Design the right foot of a two-legged toy that must stand on this foot alone, with no control. The toy weighs 1.5 N, and its weight comes down near its middle plane, 24 mm inward of the leg's centre and some 10 to 15 mm ahead of the hip axis. The ankle screw lies 3 mm ahead of the hip axis and 10.9 mm above the sole. There a 4.4 mm boss stands between two shoulders 3.44 mm apart, which must grip the foot. The leg leaves a channel 9.2 mm wide, and 7.3 mm high above the sole at the front; from the hip axis back it falls, to 5.5 mm at 9 mm behind. A notch in the leg's heel, from 8.3 mm behind the hip axis and 4.6 mm high above the sole, lets a crossbar through. The left foot is this one's mirror image; at each step it swings from 12.8 mm behind this one to 12.8 mm ahead, and lifts as it goes. The hip has 1 degree of sideways play. The whole toy may be 120 mm wide, and 100,000 are made a year.

To hold up a weight 24 mm to one side, the foot must reach under it. Two crossbars do this, 36.5 mm ahead of the hip axis and 12.6 mm behind. They reach 36 and 28.5 mm inward, which is 12 and 4.5 mm past the toy's middle. Outward, 26.5 and 25 mm suffice and keep within the width.

The rear bars of both feet overlap, so the back of this one is cut to a 22-degree slope where the other passes. Under each inner tip a pad 1.6 mm high tilts the foot outward by about 1.6 degrees, against the play of the hip.

An upright eye stands between the leg's shoulders, for the ankle screw to squeeze. It is 3.7 mm thick where it leaves the spine, and its draft leaves 3.6 mm at the screw, where the shoulders are 3.44 mm apart: 0.16 mm of squeeze. Made 0.17 mm thinner, it would have only 3.43 mm at the screw. The shoulders would then nip only its lower part, by 0.07 mm at most, and the scatter of the mouldings could leave the foot loose. The piece is ABS, hollowed from below to walls of about 1.2 mm. Only the eye, the end of the heel, the inner rear bar beyond 14 mm and the front bar's inner tip with its pad stay solid, up to nearly 4 mm thick, and they set the cooling time. It parts on the sole, and one side pin forms the eye's hole.

CAD program (build123d, mm):

```python
"""Right foot."""

import math
from functools import cache
from build123d import *

WALL = 1.2
DRAFT = 1.2
CORE_DRAFT = 0.7  # on bosses, bores and ribs
PLAY = 0.2  # across a running or slip fit between two mouldings
BOSS_D = 4.2
ANKLE_AT = (-3, 11.5)
SOLE = 0.6  # its underside, above the leg's datum
PAD_H, PAD_L = 1.6, 3.2
SPINE = [(-31, -4.2, 4.2, 6.4, 0.4, 0.4), (-22, -4.4, 4.4, 7.2, 0.4, 0.4), (0, -4.4, 4.4, 7.2, 0.4, 0.4), (9, -4.4, 4.4, 5.4, 0.4, 0.4), (17.5, -4.1, 4.1, 4.9, 0.8, 0.8), (22.5, -3.2, 3.2, 2.2, 0.8, 0.8)]
TOE = [(-44.4, -3, 3, 3.6, 0.4, 0.4), (-40.6, -3.7, 3.7, 8.8, 0.9, 0.9), (-33.4, -4.4, 4.4, 8.8, 0.9, 0.9), (-29.6, -4.6, 4.6, 6, 0.5, 0.5)]
FRONT_BAR_Y, REAR_BAR_Y = -36.5, 12.6
FRONT_BAR_OUT, FRONT_BAR_IN, REAR_BAR_OUT, REAR_BAR_IN = 26.5, 36, 25, 28.5
RAMP_X, RAMP_H, RAMP_ANGLE = (13, 17.5), 0.8, 22  # where the rear bars overlap, their backs slope up the way that the other foot passes
BAR_ROOT, BAR_NOSE = 4, 1  # where the taper starts; the bevel on the corners of each tip
FRONT_BAR, REAR_BAR = (4.4, 5, 2.8, 2.5), (4.2, 4.4, 2.5, 2.2)  # half width and height at the spine, and at the tips
BAR_COLLAR = (6.4, 5.2, 6.3)  # out to, half width, height
EYE_T, EYE_W, EYE_TOP = 3.77, 9, 15.4  # thick at its base, 4 above the sole; draft leaves 3.6 at the screw, for shoulders 3.44 apart to squeeze
CUT = Mode.SUBTRACT
THROUGH = 40


def slope(degrees):
    return math.tan(math.radians(degrees))


def box(x0, x1, y0, y1):
    return [(x0, y0), (x1, y0), (x1, y1), (x0, y1)]


def outline(corners, inset=0.0, z=0.0):
    """The closed wire through the corners, moved in by inset."""
    spots = [Vector(c[0], c[1], z) for c in corners]
    count = len(spots)
    hand = math.copysign(1, sum(spots[k - 1].cross(spots[k]).Z for k in range(count)))
    bends = []
    for k, corner in enumerate(corners):
        come, go = (spots[k] - spots[k - 1]).normalized(), (spots[(k + 1) % count] - spots[k]).normalized()
        turn = math.atan2(come.cross(go).Z, come.dot(go))
        inward = Vector(0, 0, hand).cross(come + go).normalized()
        tip = spots[k] + inward * (inset / math.cos(turn / 2))
        if len(corner) == 2:
            bends.append([tip])
            continue
        convex = math.copysign(1, turn * hand)
        radius = max(corner[2] - convex * inset, 0.2)
        reach = radius * abs(math.tan(turn / 2))
        bends.append([tip - come * reach, tip + inward * (convex * radius * (1 / math.cos(turn / 2) - 1)), tip + go * reach])
    edges = []
    for k, bend in enumerate(bends):
        edges += [Edge.make_three_point_arc(*bend)] if len(bend) == 3 else []
        edges.append(Edge.make_line(bend[-1], bends[(k + 1) % count][0]))
    return Wire(edges)


def ruled_loft(wires):
    """Straight from wire to wire, with true planes wherever a side is flat."""
    faces = []
    for face in Solid.make_loft(wires, ruled=True).faces():
        corners = [Vector(v) for v in face.vertices()]
        if face.geom_type == GeomType.BSPLINE and len(corners) == 4:
            corners = [face.position_at(*uv) for uv in ((0, 0), (1, 0), (1, 1), (0, 1))]
            normal = (corners[2] - corners[0]).cross(corners[3] - corners[1]).normalized()
            if all(abs((face.position_at(*uv) - corners[0]).dot(normal)) < 1e-8 for uv in ((1, 0), (0.5, 0), (0.5, 1), (0, 0.5), (1, 0.5))):
                face = Face(Wire.make_polygon(corners))
        faces.append(face)
    return Solid(Shell(faces)).fix()


def pad(corners, top, edge=0.0, inset=0.0, base=0.0, draft=DRAFT):
    """A drafted prism that narrows from base to top (either may be the higher), with a bevel of edge round its top."""
    way, high = math.copysign(1, top - base), abs(top - base)
    lean = (high - edge) * slope(draft)
    levels = [(inset, base), (inset + lean, top - way * edge)] + ([(inset + lean + edge, top)] if edge else [])
    return ruled_loft([outline(corners, *level) for level in levels])


def block(x0, x1, y0, y1, top, edge=0.0, **how):
    return pad(box(x0, x1, y0, y1), top, edge, **how)


def section(y, x0, x1, high, r0, r1, shear, round_corners, base):
    """An arch across y, with drafted sides; shear leans it, so that a body's ends have draft too."""
    def spot(x, z):
        return Vector(x, y + shear * z, base + z)

    def side(x, r, way):
        knee = high - min(r, 0.88 * high)
        foot, start, end = spot(x, 0), spot(x + way * knee * slope(DRAFT), knee), spot(x + way * (high * slope(DRAFT) + r), high)
        tip = spot(x + way * high * slope(DRAFT), high)
        corner = Edge.make_bezier(start, start + (tip - start) * 0.56, end + (tip - end) * 0.56, end) if round_corners else Edge.make_line(start, end)
        return foot, end, [Edge.make_line(foot, start), corner]

    spare = min(1, (x1 - x0 - 2 * high * slope(DRAFT) - 0.1) / (r0 + r1))
    (a, b, left), (c, d, right) = side(x0, r0 * spare, 1), side(x1, r1 * spare, -1)
    return Wire([*left, Edge.make_line(b, d), *right[::-1], Edge.make_line(c, a)])


def swell(rows, inset=0.0, ends=None, round_corners=True, ruled=False, base=0.0):
    """A body along y through rows. inset gives the room inside it; ends moves its two ends in (by inset, if left out)."""
    first, last = ends or (inset, inset)
    wires = []
    for k, (y, x0, x1, high, r0, r1) in enumerate(rows):
        end = (k == 0) - (k == len(rows) - 1)
        y += {1: first, 0: 0, -1: -last}[end]
        wires.append(section(y, x0 + inset, x1 - inset, high - inset - base, max(r0 - 0.6 * inset, 0.2), max(r1 - 0.6 * inset, 0.2), end * slope(DRAFT), round_corners, base))
    return ruled_loft(wires) if ruled or len(rows) == 2 else Solid.make_loft(wires)


def ridge(rows, inset=0.0, ends=None, base=0.0):
    """A faceted body along y through rows."""
    return swell(rows, inset, ends, False, True, base)


def rod(start, way, d, length):
    return Solid.make_cylinder(d / 2, length, Plane(start, z_dir=way))


def spot(at, degrees=0.0):
    return Location((*at, 0), (0, 0, degrees))


def crossbar(y, reach_in, reach_out, size, inset=0.0):
    root_w, root_h, tip_w, tip_h = size
    root, tip = (-root_w, root_w, root_h, 1.7, 1.7), (-tip_w, tip_w, tip_h, 1, 1)
    nose = (BAR_NOSE - tip_w, tip_w - BAR_NOSE, tip_h - 0.1, 1, 1)
    rows = [(-reach_in, *nose), (BAR_NOSE - reach_in, *tip), (-BAR_ROOT, *root), (BAR_ROOT, *root), (reach_out - BAR_NOSE, *tip), (reach_out, *nose)]
    return spot((0, y), -90) * (ridge(rows[1:-1], inset, ends=(0.6, 0.6)) if inset else ridge(rows))


def ramp():
    """What is taken off the back of the inner rear bar."""
    root_w, root_h, tip_w, _ = REAR_BAR
    wires = []
    for x, high in ((RAMP_X[0], root_h), (RAMP_X[1], RAMP_H), (REAR_BAR_IN + 1, RAMP_H)):
        back = root_w + (tip_w - root_w) * (x - BAR_ROOT) / (REAR_BAR_IN - BAR_NOSE - BAR_ROOT)
        corners = [(back + 1, high - slope(RAMP_ANGLE)), (back - 10, high + 10 * slope(RAMP_ANGLE)), (back + 1, 10)]
        wires.append(Wire.make_polygon([(-x, REAR_BAR_Y + y, z) for y, z in corners]))
    return ruled_loft(wires)


def sole_pad(y, reach, half, front, base):
    """Under the inner tip of a bar, from front to the bar's back."""
    corners = [(0, half - BAR_NOSE), (BAR_NOSE, half), (PAD_L, half), (PAD_L, front), (BAR_NOSE, front), (0, max(front, BAR_NOSE - half))]
    return pad([(x - reach, y + dy) for x, dy in corners if (x, dy) != (BAR_NOSE, 0)], -PAD_H, 0.2, 0.3, base)


@cache
def make_left_foot():
    bars = [(FRONT_BAR_Y, FRONT_BAR_IN, FRONT_BAR_OUT, FRONT_BAR), (REAR_BAR_Y, REAR_BAR_IN, REAR_BAR_OUT, REAR_BAR)]
    reach, half, high = BAR_COLLAR
    with BuildPart() as foot:
        add([ridge(SPINE), ridge(TOE), *[crossbar(*bar) for bar in bars]])
        add(spot((0, FRONT_BAR_Y), -90) * swell([(y, -half, half, high, 4.6, 4.6) for y in (-reach, reach)]))
        add(block(-EYE_T / 2, EYE_T / 2, ANKLE_AT[0] - EYE_W / 2, ANKLE_AT[0] + EYE_W / 2, EYE_TOP - SOLE, 0.6, base=4, draft=CORE_DRAFT))
        rear_room = crossbar(*bars[1], WALL) & block(-RAMP_X[0] - 1, THROUGH, 0, THROUGH, THROUGH)
        add([ridge(SPINE[:-1], WALL, ends=(-0.5, 0)), ridge(TOE, WALL + 0.1, ends=(1.8, 0.5)), crossbar(*bars[0], WALL), rear_room, ramp()], mode=CUT)
        add([sole_pad(FRONT_BAR_Y, FRONT_BAR_IN, FRONT_BAR[2], -FRONT_BAR[2], FRONT_BAR[3] - 0.95), sole_pad(REAR_BAR_Y, REAR_BAR_IN, REAR_BAR[2], 0, 0.3)])
        add(eye_hole(), mode=CUT)
    return foot.part


def eye_hole(length=2 * EYE_T):
    return rod((-EYE_T, ANKLE_AT[0], ANKLE_AT[1] - SOLE), (1, 0, 0), BOSS_D + 0.2 + PLAY, length)


part = make_left_foot()

result = mirror(part, Plane.YZ)
```
